Two of these per leg prosthesis, 2,000 a year, pass torque from a small gear motor to a rotary oil valve, which must feel no side force. With the motor plate's upper face as zero, the motor's 3 mm shaft, with a flat, ends at 9.5 mm; a stop pin, a slotted spring pin in a 1.5 mm hole, stands 2.5 mm high at 3.35 mm radius, and its free end can open to 1.8 mm; and the valve's 1.45 mm tang starts at 10.7 mm. A return spring, 8.9 mm inside, coils up to 7.9 mm and ends in an upright 0.7 mm leg at 4.9 mm radius. The room is 10.9 mm across up to 10.4 mm, then 6.4 mm across up to 13 mm; the turn is 96° between stops, at up to 100 N mm.

Everything that could push the valve sideways must end in this piece. It is turned from stainless 316, with the 3.02 mm socket reamed in the same chucking as the outside, and an M2 set screw bears on the shaft's flat.

The lower 8.5 mm is 8 mm across and passes inside the spring. Above it a 10.6 mm collar, 1.5 mm thick, takes the spring's leg in a 1 mm hole at its rim. The hole breaks through the rim in a gap of about 0.6 mm, narrower than the leg. The set screw enters level with the collar's underside, above the last coil, where a key can reach it. A flat on the collar gives its hole a square start.

A curved slot in the lower face, cut 2 mm wide and 2.7 mm deep, takes the stop pin; it runs 90° between the centres of its round ends. It reaches 0.35 mm past the 8 mm outside, so it is open at the side. One pin thus gives both stops.

The spring pin sets that width. Opened to 1.8 mm, it would reach 0.1 mm past the inner wall of a 1.6 mm slot and could jam the hub, and the return spring might then fail to turn the valve home. The 2 mm slot leaves it 0.1 mm to that wall, and leaves 0.84 mm of steel round the socket. Past the centre of each round end the pin runs on by 1.7° if it has opened to 1.8 mm, and by 4.3° if it has stayed at 1.5 mm. The turn is thus 93.4° to 98.6°, with 96° in the middle, and each stop lies within 1.3° of its place.

The top is a 6 mm driver with a slot 1.6 mm wide. The tang has 0.15 mm of play across it and is free along it, so the valve gets torque and can centre itself in its bore.

The part in FreeCAD (millimetres):

```python
"""Valve hub. Fast on the motor's shaft, it takes the spring's side load and both stops, and gives the spool only torque.

The motor plate's upper face lies at z = 48"""

import math
import FreeCAD as App
import Part
from FreeCAD import Vector

VALVE_TURN = 96
BLOCK_LOW = 48
VALVE_HUB_D = 8
VALVE_HUB_L = 8.5
VALVE_COLLAR_D = 10.6
VALVE_COLLAR_L = 1.5
VALVE_FLAT = VALVE_HUB_D / 2 + 0.05  # on the collar, where the set screw's hole starts
DRIVER_D = 6
DRIVER_SLOT = 1.6
TANG_Z = 58.7
TANG_L = 2
VALVE_PIN_R = 3.35
RETURN_R = 4.8
RETURN_BEND = 1
MOTOR_SHAFT_D = 3
MOTOR_SHAFT_L = 11
MOTOR_PLATE_T = 1.52
SLIP = 0.02
MOTOR_Z = BLOCK_LOW - MOTOR_PLATE_T


def peg(d, length, at, along=Vector(0, 0, 1)):
    return Part.makeCylinder(d / 2, length, at, along)


def polar(r, degrees, z=0):
    return Vector(r * math.cos(math.radians(degrees)), r * math.sin(math.radians(degrees)), z)


VALVE_HUB_LOW, VALVE_SOCKET_END, DRIVER_TOP = BLOCK_LOW + 0.15, MOTOR_Z + MOTOR_SHAFT_L + 0.7, TANG_Z + TANG_L
VALVE_SHOULDER = VALVE_HUB_LOW + VALVE_HUB_L + VALVE_COLLAR_L
VALVE_SCREW_Z = VALVE_SHOULDER - VALVE_COLLAR_L
RETURN_LEGS = [Vector(s * RETURN_BEND, -RETURN_R, 0) for s in (-1, 1)]  # in the motor plate, in the hub's collar
RETURN_HOLE, STOP_SLOT_W, STOP_SLOT_H = 1, 2, 2.7  # the slot clears a spring pin that has opened to 1.8
STOP_RUN_ON = 3  # degrees that the pin runs on past the centre of each round end: 1.7 if it has opened to 1.8, 4.3 if it has stayed at 1.5


def stop_slot():
    """The way of the stop pin, as the hub sees it."""
    half = STOP_SLOT_W / 2
    inner, outer = VALVE_PIN_R - half, VALVE_PIN_R + half
    first, last = 90 - STOP_RUN_ON, 90 + STOP_RUN_ON - VALVE_TURN
    middle = (first + last) / 2
    z = VALVE_HUB_LOW
    arcs = [
        Part.Arc(polar(outer, last, z), polar(outer, middle, z), polar(outer, first, z)),
        Part.Arc(polar(outer, first, z), polar(VALVE_PIN_R, first, z) + polar(half, first + 90), polar(inner, first, z)),
        Part.Arc(polar(inner, first, z), polar(inner, middle, z), polar(inner, last, z)),
        Part.Arc(polar(inner, last, z), polar(VALVE_PIN_R, last, z) + polar(half, last - 90), polar(outer, last, z)),
    ]
    face = Part.Face(Part.Wire([arc.toShape() for arc in arcs]))
    return face.extrude(Vector(0, 0, STOP_SLOT_H))


def valve_hub_blank():
    driver, step = DRIVER_D / 2, VALVE_HUB_LOW + VALVE_HUB_L
    body = peg(VALVE_HUB_D, VALVE_HUB_L, Vector(0, 0, VALVE_HUB_LOW))
    collar = peg(VALVE_COLLAR_D, VALVE_COLLAR_L, Vector(0, 0, step))
    shank = peg(DRIVER_D, DRIVER_TOP - 0.3 - VALVE_SHOULDER, Vector(0, 0, VALVE_SHOULDER))
    tip = Part.makeCone(driver, driver - 0.3, 0.3, Vector(0, 0, DRIVER_TOP - 0.3))
    socket = peg(MOTOR_SHAFT_D + SLIP, VALVE_SOCKET_END - VALVE_HUB_LOW, Vector(0, 0, VALVE_HUB_LOW))
    return body.multiFuse([collar, shank, tip]).removeSplitter().cut(socket)


hub = valve_hub_blank()
hub = hub.cut(stop_slot())
hub = hub.cut(Part.makeBox(VALVE_COLLAR_D, DRIVER_SLOT, TANG_L, Vector(-VALVE_COLLAR_D / 2, -DRIVER_SLOT / 2, TANG_Z)))
hub = hub.cut(Part.makeBox(VALVE_COLLAR_D, VALVE_COLLAR_D, DRIVER_TOP - VALVE_HUB_LOW, Vector(-VALVE_COLLAR_D / 2, VALVE_FLAT, VALVE_HUB_LOW)))
hub = hub.cut(peg(RETURN_HOLE, VALVE_SHOULDER - VALVE_HUB_LOW, RETURN_LEGS[1] + Vector(0, 0, VALVE_HUB_LOW)))
hub = hub.cut(peg(2, 6, Vector(0, 0, VALVE_SCREW_Z), Vector(0, 1, 0)))

result = hub.removeSplitter()
Part.show(result)
```
